We need a part that mounts a bought tool changer on a robot's standard flange. Datum: the robot flange's face and axis, with angles from its dowel hole, counterclockwise as seen from the robot.

Robot side, ISO 9409-1-50-4-M6:
- four M6 threads, 7.5 mm deep, on 50 mm at 45°, 135°, 225° and 315°
- a 6 mm dowel hole on the same circle at 0°
- a centring recess 31.5 mm across and 6 mm deep

Changer side:
- a flat face, 64 mm square
- four M5 screws on 56 mm at −15°, 75°, 165° and 255°, which reach 8 mm out of the changer
- two locating pins with 4 mm shanks on 52 mm, at −75° and 105°

The changer, gripper and load tilt the joint with up to 10 N m. Every millimetre of height adds to the wrist's load, so keep it low. Make 2,000 a year.

Two hole patterns have to share one low plate. The M5 screws reach 8 mm, so a thickness of 10 mm takes them whole in through threads. The same 10 mm has room for M6 counterbores 6.4 mm deep from the changer's side, and leaves 3.6 mm under the heads. The heads may be a full 6.0 mm high, so a 6 mm counterbore milled 0.1 mm shallow would hold the changer off its face; 6.4 mm gives them 0.4 mm of air. An M6 × 10 screw then engages 6.4 mm of the robot's 7.5 mm thread. At 10 N m the most loaded screw sees about 4 × 10 / (4 × 0.05) = 200 N.

A boss of 31.46 mm, 4 mm high, centres the plate in the robot's recess and stays clear of its floor. The 6 mm dowel hole and the two 4 mm pin holes are made 0.03 mm undersize, so the pins stay in the plate. The tightest wall, between the dowel and an M5 thread, is 2 mm.

The plate is 70 mm across with a 20 mm bore. I mill it from 6061-T6, which is strong enough for these small loads.

The model, in OpenSCAD:

```openscad
// Adapter plate, with the robot flange's face on z = 0 and the robot toward +z.

$fn = 96;

CLEARANCE = 6.6;  // M6
COUNTERBORE = 11;  // M6
SLIP = 0.04;  // off a pilot's diameter
DOWEL = 4;
DOWEL_GRIP = 0.03;  // a dowel's tight hole is cut with an undersize reamer
LEAD_IN = 0.5;
ISO_RECESS = 31.5;
ISO_PCD = 50;
ISO_DOWEL = 6;
HAND_TURN = -60;
ADAPTER_D = 70;
ADAPTER = 10;
ADAPTER_BOSS = 4;
ADAPTER_SINK = 6.4;  // gives an M6 head, up to 6 high, 0.4 of air
ADAPTER_BORE = 20;
DOWEL_PCD = 52;
DOWEL_ANGLE = -15;
CHANGER_PCD = 56;
HAND_SCREW = 5;
eps = 0.01;

function polar(radius, angle) = [radius * cos(angle), radius * sin(angle)];

function circle_of(pcd, count, start = 0) =
    [for (k = [0 : count - 1]) polar(pcd / 2, start + 360 * k / count)];

ISO_HOLES = circle_of(ISO_PCD, 4, 45);
ISO_DOWEL_AT = [[ISO_PCD / 2, 0]];
ADAPTER_HOLES = circle_of(CHANGER_PCD, 4, 45 + HAND_TURN);
ADAPTER_DOWELS = circle_of(DOWEL_PCD, 2, DOWEL_ANGLE + HAND_TURN);

module adapter_section() {
    r = ADAPTER_D / 2;
    boss = (ISO_RECESS - SLIP) / 2;
    polygon([
        [ADAPTER_BORE / 2, -ADAPTER],
        [r - LEAD_IN, -ADAPTER],
        [r, -ADAPTER + LEAD_IN],
        [r, -LEAD_IN],
        [r - LEAD_IN, 0],
        [boss, 0],
        [boss, ADAPTER_BOSS - LEAD_IN],
        [boss - LEAD_IN, ADAPTER_BOSS],
        [ADAPTER_BORE / 2, ADAPTER_BOSS]
    ]);
}

// Holes from the plate's underside, up to depth.
module holes(points, d, depth = ADAPTER + eps) {
    for (p = points)
        translate([p.x, p.y, -ADAPTER - eps])
            cylinder(d = d, h = depth + eps);
}

difference() {
    rotate_extrude() adapter_section();
    holes(ISO_HOLES, CLEARANCE);
    holes(ISO_HOLES, COUNTERBORE, ADAPTER_SINK);
    holes(ISO_DOWEL_AT, ISO_DOWEL - DOWEL_GRIP);
    holes(ADAPTER_DOWELS, DOWEL - DOWEL_GRIP);
    holes(ADAPTER_HOLES, HAND_SCREW);
}
```
